- Upper long edge of the welded frame in a battery cabinet, one at each side. It carries the top cover and ties front posts, bulkhead and rear end together.
- Datum: the top cover's mid-length, its underside and the inner face of its side.
- Cover: M4 screws at -278, 0 and +278 mm, 9.8 mm down.
- Three cross rails butt against it 11.3 mm in from the side. Their webs stand at -417.5, +294.5 (the bulkhead) and +419 mm.
- The front post's top edge lies 19.3 mm down, the side panel's edge 20.3 mm.
- On the right, a door lug 8 mm wide is welded on. Its top is 1.5 mm down, its outer edge 3.3 mm in, and it ends at -384.5 mm. It brings 50 N sideways.
- End panels limit the length to 836.5 mm.
- Handling the bare frame puts 50 N on a rear corner, 120 mm past the bulkhead.
- Dry indoor air; 1200 a year.

The rail has to offer a face to the cover's side, another to its top, and a seat for the door lug. A channel gives all three. It is laser-cut from 1.5 mm DC01 and bent twice, 830 mm long, and welds readily to its neighbours.

It is 19.3 mm high, so it fills the space from post top to cover and clears the side panel's edge by 1 mm. The flanges are 11.3 mm deep, where the cross rails begin. Beside the bend that leaves 8.3 mm of flat for the 8 mm lug.

The rear overhang decides the strength. 50 N x 120 mm is 6 Nm; up or down, on a section modulus of about 309 mm³, that makes 19 MPa. Sideways the modulus is only about 89 mm³, which makes 67 MPa if one rail takes it all. That is about half of the 140 MPa at which the softest DC01 yields.

The cover's screws need more thread than 1.5 mm of sheet holds, so the web has three 5.4 mm holes for M4 clinch nuts. They lie symmetrically about the middle. Turned half round, the same rail serves the other side.

The part in CadQuery (millimetres):

```python
"""Top rail, as fitted on the right: x points outward, y to the rear, z up.

The origin is at mid-length, on the web's outer face and the rail's underside, 19.3 mm below the cover's underside.
"""

import cadquery as cq

WIDTH = 250
HEIGHT = 868
HALF = WIDTH / 2
BODY_FRONT = 35
BODY_REAR = 880
BODY_MID = (BODY_FRONT + BODY_REAR) / 2
SKIN_T = 1.2
FRAME_T = 1.5
CLINCH = {4: (5.4, 7.9, 2), 5: (6.4, 8.7, 2), 6: (8.7, 11, 4)}  # self-clinching nuts: hole, body, height
INNER = HALF - SKIN_T
CEILING = HEIGHT - SKIN_T
POST_FRONT = 42.5
RAIL_X, RAIL_Z = 112.5, 847.5
RAIL_D, RAIL_H = INNER - RAIL_X, CEILING - RAIL_Z
TOP_SCREW_Z = 857
EDGE_SCREW_PITCH = 278
EDGE_SCREW_YS = [BODY_MID + k * EDGE_SCREW_PITCH for k in (-1, 0, 1)]

length = 2 * (BODY_MID - POST_FRONT)
screws = [y - BODY_MID for y in EDGE_SCREW_YS]

inside = (
    cq.Workplane("XY", origin=(-RAIL_D, 0, FRAME_T))
    .box(RAIL_D - FRAME_T, length, RAIL_H - 2 * FRAME_T, centered=(False, True, False))
    .edges("|Y and >X")
    .fillet(FRAME_T)
)

channel = (
    cq.Workplane("XY", origin=(-RAIL_D, 0, 0))
    .box(RAIL_D, length, RAIL_H, centered=(False, True, False))
    .edges("|Y and >X")
    .fillet(2 * FRAME_T)
    .cut(inside)
)

holes = (
    cq.Workplane("YZ")
    .pushPoints([(y, TOP_SCREW_Z - RAIL_Z) for y in screws])
    .circle(CLINCH[4][0] / 2)
    .extrude(-8)
)

result = channel.cut(holes)
```
